- Purpose: a pivot in the knee of a toy robot. Each leg has two, one for the thigh and one for a link bar behind it, and the line wants a single part for both.
- Datum: the middle of the shin, where its two plastic halves meet; outward is plus.
- Both seats are blind and reach from -15.2 to +15.2 mm. The pin is pressed into the outer half, and the inner half then closes over it.
- The seats are moulded with draft: at its floor the outer one is 2.94 mm wide and the inner one 3.1 mm, and both widen toward the shin's faces by 0.6 degrees a side.
- The thigh turns between shin faces at -10.7 and +7.7 mm, and bears close to those faces.
- The bar turns between faces at -7.2 and +1.2 mm, and bears at its middle.
- Loads: up to 200 N across either pivot when the foot is shoved; 330 N at each edge of the thigh when the foot is pulled sideways.
- Swing of 15 degrees each way, at a stride or two a second.
- 400,000 a year. Bores follow the pin.

The bar's pivot decides the diameter. The seats widen toward their mouths, so the pin is held only deep inside them, at about +13.5 and -14.7 mm, and the bar loads it at -3 mm: 200 x 16.5 x 11.7 / 28.2 = 1370 N mm. A 3 mm pin sees 1370 / 2.65 = 520 MPa, and the mouths catch it only once it has bent by about 0.1 mm. A 2 mm pin would see over 1700 and bend. At the thigh the two forces of 330 N act 18 mm apart, and the seats hold against them with 330 x 18 / 28.2 = 211 N each. The outer one does so 6 mm from the thigh's edge: 211 x 6 = 1270 N mm, or 480 MPa.

So plain C10C wire is too soft: it would take a set. The pins must be of 23MnB4 wire, hardened and tempered to class 8.8, which yields at 640 MPa. At 400,000 a year they are cut and pointed on a heading machine, hardened, then nickel plated against rust and for a smooth running face.

The length is 30 mm, which leaves 0.2 mm to the floor of each blind seat, so the pin never holds the shin's halves apart. Both ends have a 0.3 mm chamfer, so the pin enters its seats easily. It needs no head or groove, as the closed shin shuts it in.

The model, in CadQuery:

```python
"""Knee pin. It lies along z, which points outward; z = 0 is its inner end, at -15 mm from the middle of the shin."""

import cadquery as cq

PIN_D = 3
KNEE_PIN_L = 30

c = PIN_D / 10

result = cq.Workplane("XY").circle(PIN_D / 2).extrude(KNEE_PIN_L).faces("<Z or >Z").chamfer(c)
```
